A drawer that closes the tail of a bought mobile base and carries its sprung rear caster. One is needed. Sizes in mm, from the floor under the axle's centre.

- Tunnel: 200.8 wide, end wall 54 behind the axle, cover's underside at 81.5. The base's skin, radius 164, is open from 89 back, with upper corners of R8.4; beside the tunnel this opening runs from 22.6 to 81.5 high, and the tunnel itself is open below. Side grooves 2.5 deep, from 43.6 to 48 high.
- Lead hole in the cover: 36 × 22 with corners of R8, centred 84 back; a plate with the same hole lies over it, at 84 high. The plate's two rear hooks, 136 back, hang down to 77.6 high, between 27 and 41 either side of the centre line; the drawer must pass them.
- Caster arm: 45.4 wide, on a 5 mm pin 72 back and 27 high. Stop it 13° up, at its flat top (41 high), and 4° down, at its horn (16 × 8, rising 20 above the pin). The caster's stem, 136 back, reaches 51.5; the arm's boss round it is 20 across and 47 high, and the fork below is 42 across.
- Its spring, 12 across, stands 112 back, from 41 to 62 high, and pushes up with 19 N.
- USB-C socket in the end wall, 66 high.
- A 7 mm panel button and a release tab (12 wide, on the centre line under the cover, 70 to 73 high, ending 160 back) must be reachable from behind.
- A snagged caster pulls rearwards with 50 N.
- The tail clears the floor by 5 with the nose raised 5°.

The drawer needs rails, a hood, stops and a curved skin in one piece, and only one is made, so I sinter it in PA12, floor down.

The floor and skin are 3 mm. A hood 52 wide encloses the arm, with 46 between its walls. Its roof is at 62 and has a pip that centres the spring. Blocks inside it meet the arm at both ends of its swing, and the roof is open where the caster's stem rises.

Against the 50 N pull, two bosses on the hood take M3 inserts, and their screw heads stand in the lead hole. Each boss root is 19 × 9, so 25 N at 17 mm gives 25 × 17 / 257 = 1.7 MPa. They stand 14 apart, so they pass the release tab as the drawer slides in.

From 120 back the floor slopes up to keep the tail clear. A slot 12 deep in the rear skin admits a finger to the tab and to the button, which sits on a lug just inside. The front wall has a notch 90 wide, down to 58.5, for the USB-C plug and to pass the plate's hooks. The bosses end 26 from the centre line, so they pass between the hooks.

The model, in CadQuery:

```python
"""Cargo bay."""

import math

import cadquery as cq

BASE_R, BASE_TOP, SKIRT_Z = 164, 87, 23
WALL, UNDERSIDE = 3, 16  # thickness of floor and skin, and the height of the drawer's underside, which clears a door sill of 13
FLOOR = UNDERSIDE + WALL
DECK_Z, PLATE_Z = 81.5, 84  # undersides of top cover and top plate
LEAD_HOLE_AT, LEAD_HOLE = (0, 84), (36, 22)
BAY_HALF, BAY_FRONT, BAY_WING_Y, BAY_TOP, BAY_CORNER = 100, 54, 89.5, 81, 8
BAY_SLOT = (74, 60, 12)  # width above, width below, depth
BAY_PLAY, RAIL_Z, RAIL_H = 0.4, (44, 48), 2.5
BAY_NOTCH, BAY_RAMP_Y = 90, 120  # from here back its floor rises, and stays off the ground while the nose is on a sill
BAY_NOTCH_Z = 58.5
BAY_SCREW, BAY_SCREW_X, BAY_BOSS = (3, 5, 5.5, 3, 2.5), 11.5, 9  # thread, length, head, its height, key
BAY_SCREW_Y = LEAD_HOLE_AT[1] + (LEAD_HOLE[1] - BAY_SCREW[2]) / 2 - 2 * BAY_PLAY  # two heads stand in the base's lead hole, and keep the bay in when its caster meets a sill
BAY_SCREW_Z = PLATE_Z - BAY_SCREW[3] - 0.5  # the top plate turns over them
POWER_AT, POWER_LUG = (19, 151, 74), (14, 4)  # the panel button's place, just inside the slot, and its lug's width and thickness
POWER_NECK = (7, 3)
REAR_CASTER_Y = 136
WELL_D = 46
CASTER_BUSH = (8, 12, 12, 16, 2)  # bore, outside, length, flange, its thickness
SWING_AT, SWING = (72, 27), (-4, 13)  # the arm's pivot (y, z), and its stops
SWING_W = 40
SWING_TOP = 41
SWING_HORN = (16, 8, 20)
SWING_PIN = (5, 55)
CASTER_SPRING_Y, SPRING_PIP = 112, (9, 2.5)
CASTER_SPRING = dict(wire=1.2, outer=12, active_coils=6, free_length=28, fitted_length=21, ends="closed")
HOOD_W, HOOD_ROOF, HOOD_SLOPE = WELL_D + 2 * WALL, SWING_TOP + CASTER_SPRING["fitted_length"], (36, 12)
INSERT_D, INSERT_L = 4, 5


def around(middle, size):
    return middle - size / 2, middle + size / 2


def block(xs, ys, zs):
    size = [abs(b - a) for a, b in (xs, ys, zs)]
    return cq.Workplane("XY").box(*size, centered=False).translate((min(xs), min(ys), min(zs)))


def lead_in(at, d, way, size=0.4):
    """A chamfer at the mouth of a bore that runs from a point along way."""
    return cq.Solid.makeCone(d / 2 + size, d / 2 - size, 2 * size, cq.Vector(*at), cq.Vector(*way))


def ring(profile):
    """A profile of (radius, z), revolved."""
    return cq.Workplane("XZ").polyline(profile).close().revolve(360, (0, 0, 0), (0, 1, 0))


def prism(outline, span, plane="XY"):
    return cq.Workplane(plane).workplane(offset=min(span)).polyline(outline).close().extrude(abs(span[1] - span[0]))


BAY_SCREWS = [(BAY_SCREW_X, BAY_SCREW_Y), (-BAY_SCREW_X, BAY_SCREW_Y)]
REAR_PROFILE = [(0, UNDERSIDE), (BASE_R - 8, UNDERSIDE), (BASE_R, SKIRT_Z), (BASE_R, DECK_Z), (0, DECK_Z)]


def swung(y, z, angle):
    """Where a point of the caster's arm, counted from its pivot, lies at that angle."""
    c, s = math.cos(math.radians(angle)), math.sin(math.radians(angle))
    return SWING_AT[0] + y * c - z * s, SWING_AT[1] + y * s + z * c


def hood_block(wall, foot):
    front, (run, fall), top = BAY_FRONT + WALL, HOOD_SLOPE, HOOD_ROOF + wall
    width = WELL_D + 2 * wall
    outline = [(front - wall, foot), (REAR_CASTER_Y, foot), (REAR_CASTER_Y, top), (front + run - wall, top), (front - wall, top - fall)]
    back = cq.Workplane("XY", origin=(0, REAR_CASTER_Y, foot)).circle(width / 2).extrude(top - foot)
    return prism(outline, around(0, width), "YZ").union(back)


def caster_hood(body):
    """Covers the rear caster's arm, and carries its pin, its spring and both its stops."""
    body = body.union(hood_block(WALL, UNDERSIDE)).cut(hood_block(0, 0))
    body = body.cut(
        cq.Workplane("XY", origin=(0, REAR_CASTER_Y - 6, HOOD_ROOF)).circle(CASTER_BUSH[1] / 2 + 5).extrude(WALL)
    )  # the stem and its boss rise into it
    body = body.union(
        cq.Workplane(obj=cq.Solid.makeCone(
            SPRING_PIP[0] / 2, SPRING_PIP[0] / 2 - 1, SPRING_PIP[1],
            cq.Vector(0, CASTER_SPRING_Y, HOOD_ROOF), cq.Vector(0, 0, -1),
        ))
    )
    low, high = (swung(SWING_HORN[1] / 2, z, SWING[0]) for z in (SWING_HORN[2] - 5, SWING_HORN[2] + 11))
    body = body.union(
        prism([low, (low[0] + 4, low[1]), (high[0] + 10, high[1] + 3), high], around(0, SWING_HORN[0]), "YZ")
    )  # meets the horn when the caster hangs
    near, far = (swung(REAR_CASTER_Y - SWING_AT[0] + y, SWING_TOP - SWING_AT[1], SWING[1]) for y in (-8, 4))
    for side in (1, -1):  # these meet the arm beside its bush
        body = body.union(
            prism([near, far, (far[0], HOOD_ROOF), (near[0], HOOD_ROOF)], (side * (SWING_W / 2 - 6), side * WELL_D / 2), "YZ")
        )
    pin_d = SWING_PIN[0] + 0.2
    body = body.cut(cq.Workplane("YZ", origin=(-HOOD_W / 2, *SWING_AT)).circle(pin_d / 2).extrude(HOOD_W))
    return body.cut(cq.Workplane(obj=lead_in((HOOD_W / 2, *SWING_AT), pin_d, (-1, 0, 0))))


def bay_face():
    """The curved wall of the cargo bay, with its rounded upper corners."""
    side = (
        block((-BASE_R - 1, BASE_R + 1), (BAY_WING_Y, BASE_R + 1), (SKIRT_Z, BAY_TOP))
        .edges("|X and >Z and <Y")
        .fillet(BAY_CORNER)
    )
    return cq.Workplane("XY").circle(BASE_R).circle(BASE_R - WALL).extrude(BASE_TOP).intersect(side)


wide, narrow, deep = BAY_SLOT
inner = BASE_R - WALL
ramp = cq.Workplane(cq.Plane((0, BAY_RAMP_Y, UNDERSIDE), (1, 0, 0), (0, UNDERSIDE - SKIRT_Z, BASE_R + 2 - BAY_RAMP_Y)))

hollow = (
    ring([(0, FLOOR), (inner - 6, FLOOR), (inner, FLOOR + 5.5), (inner, BASE_TOP), (0, BASE_TOP)])
    .intersect(block(around(0, 2 * BAY_HALF - 5), (BAY_FRONT + 2.5, BASE_R), (FLOOR, BASE_TOP)))
    .intersect(ramp.workplane(offset=WALL).rect(400, 400).extrude(200))
)
bay = (
    ring(REAR_PROFILE)
    .intersect(block(around(0, 2 * BAY_HALF), (BAY_FRONT, BASE_R + 1), (UNDERSIDE, BAY_TOP)))
    .cut(hollow)
    .union(bay_face())
)
bay = caster_hood(bay).intersect(ramp.rect(400, 400).extrude(200))

slot = (
    cq.Workplane("XZ", origin=(0, BASE_R - 20, 0))
    .polyline([(-wide / 2, BAY_TOP), (-narrow / 2, BAY_TOP - deep), (narrow / 2, BAY_TOP - deep), (wide / 2, BAY_TOP)])
    .close()
    .extrude(-25)
    .edges("|Y")
    .edges("<Z")
    .fillet(6)
)
bay = bay.cut(slot)
bay = bay.cut(block(around(0, BAY_NOTCH), (BAY_FRONT, BAY_FRONT + 3), (BAY_NOTCH_Z, BAY_TOP)))  # for the USB-C plug, and to pass the plate's rear hooks

for side in (1, -1):
    wall, rail = side * BAY_HALF, side * (BAY_HALF + RAIL_H)
    bay = bay.union(prism([(wall, BAY_FRONT + 1), (rail, BAY_FRONT + 5), (rail, 120), (wall, 120)], RAIL_Z))
    bay = bay.union(
        block((side * (BAY_SCREW_X - BAY_BOSS / 2), side * HOOD_W / 2), around(BAY_SCREW_Y, BAY_BOSS), (HOOD_ROOF + 1, BAY_SCREW_Z))
    )  # the lock's tab passes between these two
bay = bay.cut(
    cq.Workplane("XY", origin=(0, 0, BAY_SCREW_Z)).pushPoints(BAY_SCREWS).circle(INSERT_D / 2).extrude(-INSERT_L - 2)
)

# the power button's lug
(x, y, z), (across, thick) = POWER_AT, POWER_LUG
neck_d = POWER_NECK[0] + 0.3
bay = (
    bay.union(block(around(x, across), (y - thick, y), (HOOD_ROOF, BAY_TOP)))
    .cut(cq.Workplane("XZ", origin=(x, y, z)).circle(neck_d / 2).extrude(thick))
    .cut(cq.Workplane(obj=lead_in((x, y - thick, z), neck_d, (0, 1, 0), 0.3)))
)

result = bay
```
